A bench instrument keeps its low-voltage boards apart from its mains parts. This wall stands between them and carries equipment on both sides. Datum: centre of the base plate's top, in the plane of the wall's rear face; sizes as x, height.

- Deck underside at 324. Its screw holes are at x ±60, 26 in front of the datum; the base's are at x −100, 0 and 100, 13 in front. All are M4.
- Outer covers: inner faces at x ±128.8, with an open joint 6 to 12 in front of the datum, up to a height of 337, that must not show the inside.
- Front: three boards centred on x 20, heights 72, 167 and 262, each on four M3 standoffs, 91 × 71 apart.
- Rear: two supplies at (10, 172) and (10, 267), M3 screws 55 apart; a valve at (−95, 172), 14 apart; a cable clamp at (−58, 182), 28 apart, on the front.
- Lines pass in grommets for 18 mm holes at (−58, 232), (−95, 232), (108, 102), (75, 19), (100, 72), (100, 132), (100, 229).
- Earth strap: on an M4 stud on the rear, at (−95, 62).
- 40 a year.

One sheet can be wall, bracket and joint cover at once, if its edges are bent. It is 1.5 mm DC01 steel, laser cut with all its holes, bent four times and powder coated. It carries mains supplies, and its coat insulates, so it needs an earth of its own: an M4 stud, welded on the rear before coating, with its thread and foot masked. The program does not draw the stud.

All four flanges point forward. The top one is 34 mm deep and the foot 21 mm, so each reaches 8 mm past its row of screws. Clinch nuts in 5.4 mm holes take those screws, which come from above the deck and from under the base, so that nobody has to hold a nut inside. The space is 324 mm high, and the coat adds some 0.15 mm: a wall of 324 mm would jam under the deck. So it is bent to 323.5 mm; the screws draw the gap shut.

The side flanges are 20 mm deep. They run behind the open joint, 6 to 12 mm forward, and close it to the eye, but for a notch of 1 × 2 mm at its top. The joint goes up to 337 mm. If the flanges ended with their bends, at 3 and 320.5 mm, its top 16.5 mm would show the inside on both sides, and so would a slit of 1.5 mm over the foot. So each side flange runs on past both bends: down to 0.5 mm over the base, and up to a height of 335 mm, which is 1 mm under the front cover's top. From 11 mm forward to the rear, where that cover has ended, it rises to 337 mm, or the joint's last 2 mm would stay open. The notch is the 1 mm that this step leaves to the cover's edge. The deck is only 212 mm wide there and leaves room. The wall is 256 mm wide, which leaves 0.8 mm to each cover.

The top flange, the foot and the bends of the side flanges stop 3 mm short at the corners, so that the flanges do not meet in the brake. The sides are bent last, so that their long ends clear the die. The standoffs are clinched too, in 4.2 mm holes; supplies, valve and clamp get plain 3.4 mm holes.

The part in CadQuery (millimetres):

```python
"""Bulkhead. Parts the measuring side from the mains side. Its side flanges back the gap between the covers.
The origin lies on the bench, with y to the back and z up; the brief's datum is at (0, 245, 18)."""

import cadquery as cq

CLEAR = {2: 2.4, 2.5: 2.9, 3: 3.4, 4: 4.5, 5: 5.5, 6: 6.6}  # ISO 273 medium
CLINCH_HOLE = {3: 4.2, 4: 5.4}
CHASSIS_SHEET = 1.5
FOOT_H = 12
BASE_T = 6
BASE_TOP = FOOT_H + BASE_T
DECK_Z = 342
BULKHEAD_Y, CHASSIS_HALF = 245, 128
BULKHEAD_TOP = DECK_Z - 0.5  # room for the coat; the screws draw the gap shut
SIDE_FOOT, SIDE_TOP, JOINT_TOP, SIDE_STEP = 0.5, 335, 337, 11  # the side flanges' heights over the base, and how far forward they step down under the front cover
BULKHEAD_TOP_SCREWS, BULKHEAD_FOOT_SCREWS = [(x, 219) for x in (-60, 60)], [(x, 232) for x in (-100, 0, 100)]
GROMMETS = {"furnace": (-58, 250), "air": (-95, 250), "gas": (108, 120), "mains": (75, 37), "lift": (100, 90), "control": (100, 150), "signal": (100, 247)}
BOARD_HOLES = [(u, v) for u in (-45.5, 45.5) for v in (-35.5, 35.5)]
BOARD_X = 20
BOARDS_Z = {"lift": 90, "control": 185, "signal": 280}
SUPPLIES = {24: ((10, 190), (99, 97, 30), 55), 15: ((10, 285), (79, 51, 28), 55)}  # volts: place, size, screw pitch
LOOP_CLAMP_AT = (GROMMETS["furnace"][0], 200)
LOOP_CLAMP_SCREWS = [(-14, 0), (14, 0)]
VALVE_AT = (GROMMETS["air"][0], 190)
VALVE_SCREWS = [(-7, 0), (7, 0)]


def about(centre, points):
    return [(centre[0] + u, centre[1] + v) for u, v in points]


VALVE_HOLES = about(VALVE_AT, VALVE_SCREWS)
STANDOFFS = [(BOARD_X + u, z + v) for z in BOARDS_Z.values() for u, v in BOARD_HOLES]
SUPPLY_SCREWS = [(x + s * pitch / 2, z) for (x, z), _, pitch in SUPPLIES.values() for s in (-1, 1)]
LOOP_CLAMP_HOLES = about(LOOP_CLAMP_AT, LOOP_CLAMP_SCREWS)

t = CHASSIS_SHEET
inner_r, outer_r = t, 2 * t  # of the bends
bend_y = BULKHEAD_Y - outer_r
side_front, top_front, foot_front = BULKHEAD_Y - 20, BULKHEAD_Y - 34, BULKHEAD_Y - 21

# the web with its top and foot flanges, cut short at both ends
web = (
    cq.Workplane("YZ")
    .moveTo(top_front, BULKHEAD_TOP)
    .lineTo(bend_y, BULKHEAD_TOP)
    .tangentArcPoint((outer_r, -outer_r))
    .lineTo(BULKHEAD_Y, BASE_TOP + outer_r)
    .tangentArcPoint((-outer_r, -outer_r))
    .lineTo(foot_front, BASE_TOP)
    .lineTo(foot_front, BASE_TOP + t)
    .lineTo(bend_y, BASE_TOP + t)
    .tangentArcPoint((inner_r, inner_r))
    .lineTo(BULKHEAD_Y - t, BULKHEAD_TOP - outer_r)
    .tangentArcPoint((-inner_r, inner_r))
    .lineTo(top_front, BULKHEAD_TOP - t)
    .close()
    .extrude(CHASSIS_HALF - outer_r, both=True)
)

# the side bends
sides = (
    cq.Workplane("XY", origin=(0, 0, BASE_TOP + outer_r))
    .moveTo(-CHASSIS_HALF, side_front)
    .lineTo(-CHASSIS_HALF, bend_y)
    .tangentArcPoint((outer_r, outer_r))
    .lineTo(CHASSIS_HALF - outer_r, BULKHEAD_Y)
    .tangentArcPoint((outer_r, -outer_r))
    .lineTo(CHASSIS_HALF, side_front)
    .lineTo(CHASSIS_HALF - t, side_front)
    .lineTo(CHASSIS_HALF - t, bend_y)
    .tangentArcPoint((-inner_r, inner_r))
    .lineTo(-CHASSIS_HALF + outer_r, BULKHEAD_Y - t)
    .tangentArcPoint((-inner_r, -inner_r))
    .lineTo(-CHASSIS_HALF + t, side_front)
    .close()
    .extrude(BULKHEAD_TOP - BASE_TOP - 2 * outer_r)
)

# the side flanges run on past their bends, to back the whole joint
left = (
    cq.Workplane("YZ", origin=(-CHASSIS_HALF, 0, 0))
    .polyline([
        (bend_y, BASE_TOP + SIDE_FOOT),
        (side_front, BASE_TOP + SIDE_FOOT),
        (side_front, BASE_TOP + SIDE_TOP),
        (BULKHEAD_Y - SIDE_STEP, BASE_TOP + SIDE_TOP),
        (BULKHEAD_Y - SIDE_STEP, BASE_TOP + JOINT_TOP),
        (bend_y, BASE_TOP + JOINT_TOP),
    ])
    .close()
    .extrude(t)
)
right = left.translate((2 * CHASSIS_HALF - t, 0, 0))

part = web.union(sides).union(left).union(right)


def drill(plane, places, d):
    """Holes through the sheet that lies on the plane."""
    return plane.pushPoints(places).circle(d / 2).extrude(t)


top = cq.Workplane("XY", origin=(0, 0, BULKHEAD_TOP - t))
foot = cq.Workplane("XY", origin=(0, 0, BASE_TOP))
wall = cq.Workplane("XZ", origin=(0, BULKHEAD_Y, 0))

result = (
    part
    .cut(drill(top, BULKHEAD_TOP_SCREWS, CLINCH_HOLE[4]))
    .cut(drill(foot, BULKHEAD_FOOT_SCREWS, CLINCH_HOLE[4]))
    .cut(drill(wall, STANDOFFS, CLINCH_HOLE[3]))
    .cut(drill(wall, SUPPLY_SCREWS + LOOP_CLAMP_HOLES + VALVE_HOLES, CLEAR[3]))
    .cut(drill(wall, list(GROMMETS.values()), 18))
)
```
